Design the upper half of the clamp that joins a drone's motor plate to the end of its arm, a carbon tube of 25 mm outside diameter and 1 mm wall. Measured from the tube's axis, the plate's underside lies 17 mm up. Its two M4 screws come down 18 mm to either side, and the lower clamp half sends two M4 screws up on the same lines. The tube ends 4.5 mm outboard of the screw line and has a 3.1 mm hole in its top on that line, for setting the arm's length and the motor's upright position. The motor's axis is 31 mm outboard and brings 40 N of lift and 0.98 N m of torque, with vibration. Twelve are made a year, for outdoor use.

Two sets of screws meet on the same lines here, so I tap both holes M4 right through. The clamp screws enter from below and the motor plate's from above.

The body is 9 mm thick and 46 mm wide, milled from 6061-T6 and anodised. Lift tries to tip the plate about the body's inboard edge, 4.5 mm from the screws. That puts 40 × 35.5 / 4.5 = 316 N on the pair, or 158 N each, which M4 carries easily.

A 9 mm grip is short for a thin tube that is shaken. A neck of 28 mm diameter adds 6 mm on the hub's side, blended into the body with a 5 mm radius. It lengthens the grip to 15 mm with a wall of only 1.5 mm.

A 2.98 mm hole through the crown takes a pressed 3 mm dowel, which enters the tube's hole. The half stops 0.25 mm short of the axis, so the screws squeeze the tube.

The model, in OpenSCAD:

```openscad
// Tip saddle.

$fn = 192;

M4 = 4;
LEAD_IN = 0.3;
ARM_D = 25;
CLAMP_W = 46;
CLAMP_T = 9;
CLAMP_PITCH = 36;
CLAMP_GAP = 0.5;
SEAT_PLAY = 0.05;
DOWEL_SEAT = 2.98;
TIP_H = 17;
TIP_NECK_D = 28;
TIP_NECK_L = 6;
TIP_NECK_BLEND = 5;
BOTH = [1, -1];

eps = 0.01;
seat_r = (ARM_D + SEAT_PLAY) / 2;

// One side of a clamp, from its parting up to that height above the tube's axis.
module clamp_outline(height) {
    difference() {
        translate([-CLAMP_W / 2, CLAMP_GAP / 2])
            square([CLAMP_W, height - CLAMP_GAP / 2]);
        circle(seat_r);
    }
}

// Chamfers at both ends of the tube's seat.
module lead_ins() {
    translate([-CLAMP_T / 2 - eps, 0, 0])
        rotate([0, 90, 0])
            cylinder(h = LEAD_IN + 2 * eps, r1 = seat_r + LEAD_IN + eps, r2 = seat_r - eps);
    translate([CLAMP_T / 2 + TIP_NECK_L - LEAD_IN - eps, 0, 0])
        rotate([0, 90, 0])
            cylinder(h = LEAD_IN + 2 * eps, r1 = seat_r - eps, r2 = seat_r + LEAD_IN + eps);
}

// Room around the neck, with a blend where the neck meets the clamp.
module step() {
    translate([CLAMP_T / 2, 0, 0])
        rotate([0, 90, 0])
            rotate_extrude()
                translate([TIP_NECK_D / 2, 0])
                    hull() {
                        translate([TIP_NECK_BLEND, TIP_NECK_BLEND])
                            circle(TIP_NECK_BLEND);
                        translate([TIP_NECK_BLEND, 0])
                            square([CLAMP_W - TIP_NECK_BLEND, 2 * TIP_NECK_L]);
                        translate([0, TIP_NECK_BLEND])
                            square([CLAMP_W, 2 * TIP_NECK_L - TIP_NECK_BLEND]);
                    }
}

difference() {
    translate([-CLAMP_T / 2, 0, 0])
        rotate([90, 0, 90])
            linear_extrude(CLAMP_T + TIP_NECK_L)
                clamp_outline(TIP_H);
    lead_ins();
    step();
    for (s = BOTH)
        translate([0, s * CLAMP_PITCH / 2, -eps])
            cylinder(h = TIP_H + 2 * eps, d = M4);
    translate([0, 0, -eps])
        cylinder(h = TIP_H + 2 * eps, d = DOWEL_SEAT);
}
```
